- Shaft that drives one wheel of a pool cleaner forward or backward, by swinging its outer end between two gear rings.
- Datum: the swing centre, on the shaft axis; distances run outward.
- Inner end: a socket with 10 stub teeth (module 1, 20°, shift 0.2), from −3.7 to 2.9. The shaft tilts 2.2° in it.
- Self-aligning ball bearing, bore 12, from 133.5 to 143.5. The shaft is pushed through it from outside, inner end first.
- Wheel: a 120-tooth internal ring and a 90-tooth external ring, module 1.25, 20°, profiles shifted by 0.35 modules (outward on the internal ring, inward on the external one), teeth from 154 to 175. At 162 the shaft stands 68.75 or 62.5 mm from the wheel axis.
- The wheel's web is at 175.5.
- Torque: up to 0.23 N m rated, 0.47 N m peak, at 144 rpm.
- Always in chlorinated water.
- 20,000 a year.

Everything inboard of the bearing must pass its 12 mm bore. The stub teeth are therefore 11.7 mm over their tips and the body 11.8 mm, with a 12.05 mm seat and a 16.4 mm collar outside it.

Those two centre distances call for a 10-tooth pinion of module 1.25. At 0.47 N m its teeth see 80 N, 23.5 mm outside the bearing. This bends the body with about 33 MPa at its weakest section, across the outermost pocket. Glass-filled PBT takes that; nylon would swell and jam the bearing.

A solid bar this thick would sink and warp. The mould parts along the axis, and its halves press pockets into the long body that leave a lattice on a 2.2 mm middle web. Slides at the ends form the teeth and core both ends. A nose stops 0.7 mm short of the wheel's web, which limits the shaft's outward play.

CAD program (build123d, mm):

```python
"""Left drive shaft. z runs outward, with the swing centre at z = -39.5. In order: the toothed end on which it swings, a lattice body, the seat of its 1201 bearing, collar and wheel pinion.
The wheel's web stands before its nose."""

import math
from build123d import *

WALL = 2.5
DRAFT = 0.6
LEAN = math.tan(math.radians(DRAFT))
LATCH = 0.2  # gap between the bearing and the hooks that hold it
HUB_X = 114.5
HUB_W = 24
SWING_BORE = 12
SWING_W = 10
SEAT_GRIP = 0.05
PRESSURE = math.radians(20)
COARSE = 1.25
COARSE_Z = 10
COARSE_SHIFT = 0.35
EASE = 0.09
COARSE_FORM = dict(module=COARSE, shift=COARSE_SHIFT, ease=0.03, root=1.4)
BALL_Z, BALL_FORM = 10, dict(shift=0.2, tip=0.65, root=1.1)  # the left shaft's stub teeth, which pass through its bearing
SHAFT_BORE, BALL_BORE, PINION_FROM, PINION_TO = 6, 4.2, 113.5, 130.5
BALL_X = -43
BALL_L = 7
SLIDE_X = 92.3
HOOK_T = 1.5
SWING_X = SLIDE_X + HOOK_T + LATCH
COLLAR_T = 2
LEFT_COLLAR, LEFT_COLLAR_D, LEFT_NOSE_X = SWING_X + SWING_W, 16.4, HUB_X + HUB_W - WALL - 0.7
LATTICE_FROM, LATTICE_PITCH, LATTICE_CELLS = -11, 15.5, 6


def polar(r, degrees, about=(0, 0)):
    return about[0] + r * math.cos(math.radians(degrees)), about[1] + r * math.sin(math.radians(degrees))


def via(point):
    """In an outline: the middle of an arc between its neighbours."""
    return ("via", *point)


def outline(points, plane=Plane.XY):
    """A face through corners (u, v), rounded corners (u, v, radius), arcs via() and lists of spline points."""
    edges, rounds, last, middle = [], [], None, None
    at = lambda p: Vector(p[0], p[1])
    for p in [*points, points[0][0] if isinstance(points[0], list) else points[0][:2]]:
        if p[0] == "via":
            middle = at(p[1:])
            continue
        here = at(p[0] if isinstance(p, list) else p)
        if last is not None and (here - last).length > 1e-6:
            edges.append(Edge.make_line(last, here) if middle is None else Edge.make_three_point_arc(last, middle, here))
        if isinstance(p, list):
            edges.append(Edge.make_spline([at(q) for q in p]))
            here = at(p[-1])
        elif len(p) == 3:
            rounds.append((here, p[2]))
        last, middle = here, None
    face = Face(Wire(edges))
    for corner, radius in rounds:
        face = face.fillet_2d(radius, [face.vertices().sort_by_distance(corner)[0]])
    return plane * (face if face.normal_at().Z > 0 else -face)


def disc(d, at=(0, 0), plane=Plane.XY):
    return plane * Pos(*at) * Face(Wire.make_circle(d / 2))


def level(w):
    return Plane.XY.offset(w)


def drafted(face, depth, draft=DRAFT):
    """An extrusion that narrows away from its face (widens, if the draft is negative); a negative depth goes backward."""
    face = face if depth > 0 else -face
    way = face.normal_at() * abs(depth)
    return Solid.extrude_taper(face, way, draft) if draft else Solid.extrude(face, way)


def half_section(points):
    """An outline in (r, z), to be revolved about z."""
    return outline(points, Plane.XZ)


def turned(points):
    return Solid.revolve(half_section(points), 360, Axis.Z)


def inset(corners, by):
    """An anticlockwise polygon with every side moved inward."""
    corners, out = [Vector(*p) for p in corners], []
    for k, corner in enumerate(corners):
        before, after = (corner - corners[k - 1]).normalized(), (corners[(k + 1) % len(corners)] - corner).normalized()
        p = corner + Vector(-before.Y - after.Y, before.X + after.X) * (by / (1 + before.dot(after)))
        out.append((p.X, p.Y))
    return out


def teeth(count, z, module=1.0, shift=0.0, ease=EASE, less=0.0, tip=1.0, root=1.35):
    """Involute teeth with round roots at height z, the first on +x. shift, tip and root are in modules. ease thins each flank;
    less comes off all round, for draft. From 80 teeth on, a flank is straight within 0.04."""
    curved = count < 80
    base, off = module * count / 2 * math.cos(PRESSURE), less * curved
    top, bottom = module * (count / 2 + tip + shift) - off, module * (count / 2 - root + shift) - off
    foot = bottom + module / 4 * curved
    start = base if foot + off < base - module / 4 else foot
    involute = lambda a: math.tan(a) - a
    half = lambda r: math.degrees((math.pi / 2 + 2 * shift * math.tan(PRESSURE)) / count + involute(PRESSURE)
                                  - involute(math.acos(min(base / r, 1))) - (ease + off) / base)
    middle = (start + top) / 2
    flank = [foot] * (start > foot) + [start] + [middle] * curved + [top]
    points = []
    for k in range(count):
        for way in (-1, 1):
            for r in flank[::-way]:
                point = polar(r, 360 * k / count + way * half(r))
                points.append(via(point) if r == middle else point)
        points += [via(polar(bottom, 360 * (k + 0.5) / count))] * curved
    return outline(points if curved else inset(points, less), level(z))


def toothed(count, z0, z1, less=0.0, lean=LEAN, **form):
    """Teeth from z0 to z1, drafted toward z1."""
    ends = teeth(count, z0, less=less, **form), teeth(count, z1, less=less + lean * abs(z1 - z0), **form)
    return Solid.make_loft([f.outer_wire() for f in ends], ruled=True)


def pinion(count, z0, z1, less=0.0, **form):
    """Teeth from their root z0 to their chamfered free end z1."""
    way, top = math.copysign(1, z1 - z0), teeth(count, 0, **form).bounding_box().max.X
    return (toothed(count, z0, z1, less, **form)
            & turned([(0, z0 - way), (top + 1, z0 - way), (top + 1, z1 - 2.1 * way), (top - 2.1, z1 + way), (0, z1 + way)])).solid()


def core_pin(d, z0, z1):
    return drafted(disc(d, plane=level(z0)), z1 - z0)


def left_shaft_bores():
    return [core_pin(BALL_BORE, BALL_X, LATTICE_FROM - 1.5),
            core_pin(SHAFT_BORE, LEFT_NOSE_X, LATTICE_FROM + LATTICE_PITCH * LATTICE_CELLS + 1.5)]


seat, body, collar, t = (SWING_BORE + SEAT_GRIP) / 2, SWING_BORE / 2 - 0.1, LEFT_COLLAR_D / 2, COLLAR_T
cells = []
for k in range(LATTICE_CELLS + 1):
    z, p, inner = LATTICE_FROM + k * LATTICE_PITCH, LATTICE_PITCH, k < LATTICE_CELLS
    cells += [[(0, z + 1.6), (3, z + p / 2), (0, z + p - 1.6), (-3, z + p / 2)]] * inner
    cells += [[(way * 1.5, z), (way * 3.9, z - 5 * (k > 0)), (way * 3.9, z + 5 * inner)] for way in (-1, 1)]
with BuildPart() as shaft:
    revolve(half_section([(0, BALL_X + BALL_L), (body, BALL_X + BALL_L), (body, SWING_X - 0.5), (seat, SWING_X), (seat, LEFT_COLLAR),
                          (collar, LEFT_COLLAR + 0.02), (collar, LEFT_COLLAR + t - 0.5), (seat + 0.5, LEFT_COLLAR + t),
                          (seat + 0.5, PINION_FROM - t), (collar, PINION_FROM - t + 0.5), (collar, PINION_FROM), (0, PINION_FROM)]))
    add([pinion(COARSE_Z, PINION_FROM, PINION_TO, -0.1, **COARSE_FORM), pinion(BALL_Z, BALL_X + BALL_L, BALL_X, **BALL_FORM)])
    extrude(disc(SHAFT_BORE + 3, plane=level(PINION_TO)), LEFT_NOSE_X - PINION_TO, taper=1)
    add([drafted(outline(cell, Plane.XZ.offset(way * 1.1)), way * body, -DRAFT) for cell in cells
         for way in (-1, 1)] + left_shaft_bores(), mode=Mode.SUBTRACT)

result = shaft.part
```
